A computer sits in a mannequin's chest, and its cooling fan hangs on the lid over it. Design the lid. Datum: the middle of the seat in the figure's back, with depths outward from the seat's face.

- Recess: 150.6 × 116.6 mm, with corners of about 10 mm. Its ledge is 13 mm wide and has M3 threaded inserts at ±67 and ±50 mm.
- The back's curved skin lies 14 mm outside the seat in the middle, and only about 6 mm at the upper corners. The lid should continue it.
- Fan: 60 × 60 × 15 mm, on the lid's inner face, with holes at ±25 mm. Two 3.5 × 22 mm screws from inside are enough.
- About 30 W of heat must leave; no finger may reach the fan.
- A technician opens the lid a few times a year.
- White; 60 figures a year.

Flat inside and doubly curved outside, the lid suits PA12 powder: the printed outer face simply carries on the back's skin, and is then smoothed and painted to match.

It measures 150 × 116 mm, 0.3 mm clear of the recess all round, and rests flat on the ledge. It is solid, about 14 mm thick in the middle and 6 mm at the upper corners. The thick middle holds the fan's screws: of their 22 mm, 15 pass the fan and 7 enter the lid, in 2.7 mm holes that are 9 mm deep.

Seven slots, each 4 mm high and 26 to 54 mm long, follow the fan's round outline. They open about 1,150 mm² and are too narrow for a finger.

The four M3 screws stand in 6.6 mm wells that leave 3 mm of lid under each head. The same short screw thus fits at every corner, although the lid's thickness differs there.

CAD program (CadQuery, mm):

```python
"""Back hatch, drawn in its place on the figure: z is the height over the floor, and +y points out of the back. The brief's datum lies at (0, 84, 1296)."""

import math
import cadquery as cq

WAIST = 1032
TORSO = ((1015, -144, 144, -94, 94, 2.4), (WAIST, -140, 140, -92, 92, 2.4), (1100, -124, 124, -86, 81, 2.5), (1160, -131, 131, -94, 84, 2.6),
         (1215, -141, 141, -108, 92, 2.8), (1262, -150, 150, -118, 98, 2.9), (1325, -158, 158, -102, 98, 3), (1372, -160, 160, -74, 85, 3),
         (1396, -152, 152, -59, 73, 2.8), (1408, -122, 122, -52, 68, 2.6), (1420, -76, 76, -44, 62, 2.2), (1426, -44, 44, -30, 46, 2))
COMPUTER_Z = 1296
HATCH_W, HATCH_H, HATCH_Y, HATCH_SCREW, FAN_SCREW = 150, 116, 84, (67, 50), 25
CLEARANCE = {3: 3.4, 4: 4.5, 5: 5.5, 6: 6.6, 8: 9, 10: 11, 12: 14}


def corners(x, y):
    return [(-x, -y), (x, -y), (x, y), (-x, y)]


def rounded(w, h, r):
    return cq.Sketch().rect(w, h).vertices().fillet(r)


def across(y, z=COMPUTER_Z):
    """The plane at that y, with x and z as its own axes."""
    return cq.Workplane("XZ", origin=(0, y, z))


def fair(rows, count):
    """Rows at even steps, on curves that pass through the given ones and never overshoot them."""
    steps = [math.hypot(b[0] - a[0], max(abs(v - u) for u, v in zip(a[1:5], b[1:5]))) for a, b in zip(rows, rows[1:])]
    rates = [[(v - u) / h for u, v in zip(a, b)] for a, b, h in zip(rows, rows[1:], steps)]
    slopes = [rates[0], *([2 * p * q / (p + q) if p * q > 0 else 0 for p, q in zip(a, b)] for a, b in zip(rates, rates[1:])), rates[-1]]
    out = []
    for i in range(count):
        s, k = i * sum(steps) / (count - 1), 0
        while k < len(steps) - 1 and s > steps[k]:
            s, k = s - steps[k], k + 1
        t, h = s / steps[k], steps[k]
        out.append([(1 + 2 * t) * (1 - t) ** 2 * a + t * (1 - t) ** 2 * h * p + t * t * (3 - 2 * t) * b + t * t * (t - 1) * h * q
                    for a, b, p, q in zip(rows[k], rows[k + 1], slopes[k], slopes[k + 1])])
    return out


def ring(z, x0, x1, y0, y1, n, count=24):
    """Points round one section. n: 2 an ellipse, 4 nearly square."""
    points = []
    for k in range(count):
        turn = 2 * math.pi * (k + 4.5) / count + math.pi / 2
        u, v = math.cos(turn), math.sin(turn)
        r = (abs(u) ** n + abs(v) ** n) ** (-1 / n)
        points.append(cq.Vector((x0 + x1) / 2 + (x1 - x0) / 2 * r * u, (y0 + y1) / 2 + (y1 - y0) / 2 * r * v, z))
    return points


def hoop(points):
    """A closed curve through the points, as smooth where it closes as anywhere else."""
    def slope(j):
        return sum(((points[j + k] - points[j - k]) * (-3 * (math.sqrt(3) - 2) ** k) for k in range(1, 10)), cq.Vector())

    edge = cq.Edge.makeSpline(points, tangents=[slope(0), slope(-1)], periodic=True, parameters=list(range(len(points) + 1)), scale=False)
    return cq.Wire.assembleEdges([edge])


def body(rows, count=16):
    """A smooth solid up Z through rows (z, x0, x1, y0, y1, n)."""
    return cq.Solid.makeLoft([hoop(ring(*row)) for row in fair(rows, count)])


hatch = across(HATCH_Y).placeSketch(rounded(HATCH_W, HATCH_H, 10)).extrude(-40)
part = cq.Workplane(obj=body(TORSO, 28)).intersect(hatch)

for z, w in zip(range(-24, 25, 8), (26, 42, 52, 54, 52, 42, 26)):
    part = part.cut(across(HATCH_Y - 1, COMPUTER_Z + z).placeSketch(rounded(w, 4, 1.9)).extrude(-30))

screws = corners(*HATCH_SCREW)
part = part.cut(across(HATCH_Y).pushPoints(screws).circle(CLEARANCE[3] / 2).extrude(-4))
part = part.cut(across(HATCH_Y + 3).pushPoints(screws).circle(6.6 / 2).extrude(-30))
part = part.cut(across(HATCH_Y).pushPoints(corners(FAN_SCREW, FAN_SCREW)[::2]).circle(2.7 / 2).extrude(-9))

result = part
```
